The spray tank of a drone needs a threaded neck for its filler cap. The tank is HDPE with a 3 mm wall. Its face is the datum. The opening lies in a conical dish, 100 mm across at the face and 94 mm at its floor, 3 mm down. A strainer basket with a 93.2 mm rim rests on that floor and stands up to 21 mm above the face; it must lift out.

The cap screws on with a 116 x 3 mm thread, which lies 12 to 20 mm below the face that backs its gasket. That thread's core is about 112.4 mm. The gasket is soft rubber, 2 mm thick, from 88 to 116 mm across. A gloved hand presses the cap on with about 200 N. It has to seal when the tank sloshes, and see off pesticide and fertiliser. 200 a year.

HDPE welds only to its own kind, so the neck is HDPE too and is spun into the tank's dish. At 200 a year I turn it from thick pipe and cut the thread in the same job; a threaded mould would not pay.

A 45 degree pilot, 2 mm deep, centres it in the dish. Outside that, a flat ring out to 116 mm gives the weld about 2,700 mm². The 94 mm bore lets the basket lift out.

The neck is 22 mm high, 1 mm above the basket, so the gasket meets the neck first, and the cap's skirt stays off the tank. The thread ends at 12 mm. Above it the outside is a plain 112 mm, which guides the cap on before the threads meet; the cap comes off in under three turns.

The rim carries a bead with a land 0.8 mm wide. On that, 200 N makes about 0.8 MPa, enough to sink into soft rubber. A full flat rim would spread it too thin.

The model, in OpenSCAD:

```openscad
// Filler neck.

$fn = 192;

NECK_D = 116;
NECK_HEIGHT = 22;
NECK_BORE = 94;
NECK_DISH = 3;
NECK_PILOT = [[NECK_BORE / 2 + 0.9, 1 - NECK_DISH], [NECK_BORE / 2 + NECK_DISH - 0.1, 0]];
BEAD_LAND = 0.8;
BEAD_HEIGHT = 1;  // a hand's 200 N sink the rim's bead into the gasket
NECK_RIM = NECK_HEIGHT - BEAD_HEIGHT;
THREAD_TOP = 12;  // a plain pilot above it centres the cap, which is on or off in under three turns
NECK_OUTSIDE = [
    [NECK_BORE / 2 + BEAD_LAND, NECK_HEIGHT],
    [NECK_BORE / 2 + BEAD_LAND + BEAD_HEIGHT, NECK_RIM],
    [NECK_D / 2 - 3, NECK_RIM],
    [NECK_D / 2 - 2, NECK_RIM - 1],
    [NECK_D / 2 - 2, THREAD_TOP + 2],
    [NECK_D / 2, THREAD_TOP],
    [NECK_D / 2, 0]
];

module filler_neck() {
    rotate_extrude()
        polygon(concat(
            [[NECK_BORE / 2, NECK_HEIGHT]],
            NECK_OUTSIDE,
            [NECK_PILOT[1], NECK_PILOT[0], [NECK_BORE / 2, NECK_PILOT[0][1]]]
        ));
}

filler_neck();
```
